A servo motor's encoder cover closes on a metal lip, and dust must stay out of that joint. The seal between them is wanted, 5,000 a year, and has to survive the cover being removed for service. Positions are from the centre of the joint.

- Lip: 66 mm square outside with 7 mm corners, and about 2 mm wide. Four 8.2 mm holes for screw heads, centred 28 mm to the sides and 25 mm up and down, narrow it to 0.9 mm beside them.
- Cover: its recess is 66.6 mm square, and metal stops leave a gap of 1.6 mm when it is shut.
- Four M3 screws cross the joint at 28.5 mm from the centre, above, below, left and right. Each passes between two flat bosses flush with the joint, 9.6 mm wide on the cover and 6.4 mm on the lip's side. Dust can also enter along the screws.
- The middle must stay open for the encoder.
- Air of 0 to 40 °C, on a warm motor with traces of oil.

The joint is flat, so a flat ring cut from sheet does the job. Nitrile stands the oil, and a steel-rule die cuts the whole outline at a stroke.

The sheet is 2 mm thick. Shut to 1.6 mm, it is squeezed by 20%, and the metal stops prevent more. The outside follows the lip at 66 mm square, so the recess places the ring to within 0.3 mm.

The strip is 3.2 mm wide. When it lies 0.3 mm to one side, it bares 0.3 mm of the lip's outer edge: it still covers 1.7 mm of the 2 mm lip, but only 0.6 mm beside the holes for the screw heads. That is the narrowest part of the seal, though the line against dust is unbroken. At each screw a tab, 9.6 mm wide like the cover's boss, reaches inward with a 3.4 mm hole. The tab seals round the screw, where dust could otherwise pass down the hole into the encoder's room. The four tabs also hold the ring in place on the screws.

The part in OpenSCAD (millimetres):

```openscad
// Cover gasket.

$fn = 96;

CLEAR_M3 = 3.4;
COVER_SCREW_R = 28.5;
LIP = 66;
LIP_R = 7;
COVER_PILLAR_R = 4.8;
GASKET_T = 2;
GASKET_W = 3.2;

module rounded_rectangle(width, height, radius) {
    offset(r = radius)
        square([width - 2 * radius, height - 2 * radius], center = true);
}

module at_cover_screws() {
    for (k = [0:3])
        rotate(90 * k)
            translate([COVER_SCREW_R, 0])
                children();
}

module flat() {
    difference() {
        union() {
            difference() {
                rounded_rectangle(LIP, LIP, LIP_R);
                rounded_rectangle(LIP - 2 * GASKET_W, LIP - 2 * GASKET_W, LIP_R - GASKET_W);
            }
            at_cover_screws()
                rounded_rectangle(LIP - 2 * COVER_SCREW_R, 2 * COVER_PILLAR_R, 3);
        }
        at_cover_screws()
            circle(d = CLEAR_M3);
    }
}

module gasket() {
    linear_extrude(height = GASKET_T)
        flat();
}

gasket();
```
